This small link bends the middle joint of a finger exoskeleton. It joins two parallel 3 mm pins, 11.2 mm apart.

On the first pin is the finger shell's post, ending in an eye 6.4 mm across and 4 mm thick. The pin takes 9.5 mm between its head and clip. On the second pin is another link's eye of the same size, and outside that a pair of arms with their inner faces 10 mm apart. Your link has to fit between the eye and the arms. The post stays at least 75 degrees from your link's line, and the other link at least 95 degrees.

With the servo stalled the link is pulled with about 12 N. It works indoors. We need 36 a year.

Both pins carry a 4 mm eye in the middle, so the link straddles it at each end: two cheeks 2.5 mm thick with 4.5 mm between them. That makes 9.5 mm over all, which suits the first pin and leaves 0.25 mm inside each arm at the second.

The neighbours never fold back along the link, so the slots only have to clear the round eyes. They reach 4 mm from each pin, against an eye radius of 3.2 mm. This leaves a solid web 3.2 mm long that ties the cheeks together.

Beside a bore the two cheeks have (6.4 − 3.1) × 2.5 × 2 = 16.5 mm², so 12 N gives less than 1 MPa. Solid PLA is ample. The link is filament-printed on its edge, with the layers along both cheeks, and the two 3.1 mm bores are drilled in line.

The model, in FreeCAD:

```python
"""Finger short link."""

import math
import FreeCAD as App
import Part
from FreeCAD import Vector

BORE_D = 3.1
EYE_D = 6.4
BORE_LEAD = 0.3
NARROW = (2.25, 4.75)  # inner and outer face of a cheek beside a tongue
BAR_W = 5
FORK_R = 1.5
LEAD_IN = 0.4
FINGER = {
    "O": (0, 0), "C": (27.5, -44.5), "D": (14.5, -21.5),
    "A": (-12, -21), "P": (-27, -37.5), "B": (-4, -69.5),
    "J": (13, -11.5),
    "K": (5, -14), "L": (0, -28.5), "E": (47.5, -33), "F": (34, -12), "G": (54.5, -9), "H": (45, -3),
    "I": (82, 25), "PIP": (40, 12.5), "DIP": (65.5, 31), "T": (75.5, 42),
}


def span(pins, a, b):
    return math.dist(pins[a], pins[b])


def bores(shape, points, d=BORE_D):
    """Holes along z, right through."""
    return shape.cut([Part.makeCylinder(d / 2, 40, Vector(x, y, -20)) for x, y in points])


def lead_ins(shape, d=BORE_D):
    """A chamfer at every mouth of the pivot bores."""
    mouths = [e for e in shape.Edges
              if isinstance(e.Curve, Part.Circle) and e.isClosed() and abs(2 * e.Curve.Radius - d) < 0.01]
    return shape.makeChamfer(BORE_LEAD, mouths)


def layer(face, low, high, edge=0.0):
    """A face raised between two heights, with chamfered edges."""
    plate = face.translated(Vector(0, 0, low)).extrude(Vector(0, 0, high - low))
    if edge:
        levels = [e for e in plate.Edges
                  if min(abs(e.CenterOfMass.z - low), abs(e.CenterOfMass.z - high)) < 0.001]
        plate = plate.makeChamfer(edge, levels)
    return plate


def disc(at, d):
    return Part.Face(Part.Wire(Part.makeCircle(d / 2, Vector(*at))))


length = span(FINGER, "H", "G")
slots = (4, 4)

width = BAR_W + 0.2
link = Part.makeBox(length, width, 2 * NARROW[1], Vector(0, -width / 2, -NARROW[1]))
link = link.makeFillet(FORK_R, [e for e in link.Edges if e.BoundBox.XLength > 1])
eyes = [layer(disc((x, 0), EYE_D), -NARROW[1], NARROW[1], LEAD_IN) for x in (0, length)]
link = link.fuse(eyes).removeSplitter()

for x, depth in zip((0, length), slots):
    slot = Part.makeBox(2 * depth, 2 * EYE_D, 2 * NARROW[0], Vector(x - depth, -EYE_D, -NARROW[0]))
    slot = slot.makeFillet(0.4, [e for e in slot.Edges if e.BoundBox.YLength > 1])
    link = link.cut(slot)

link = bores(link, [(0, 0), (length, 0)]).removeSplitter()
link = lead_ins(link)

result = link
Part.show(result)
```
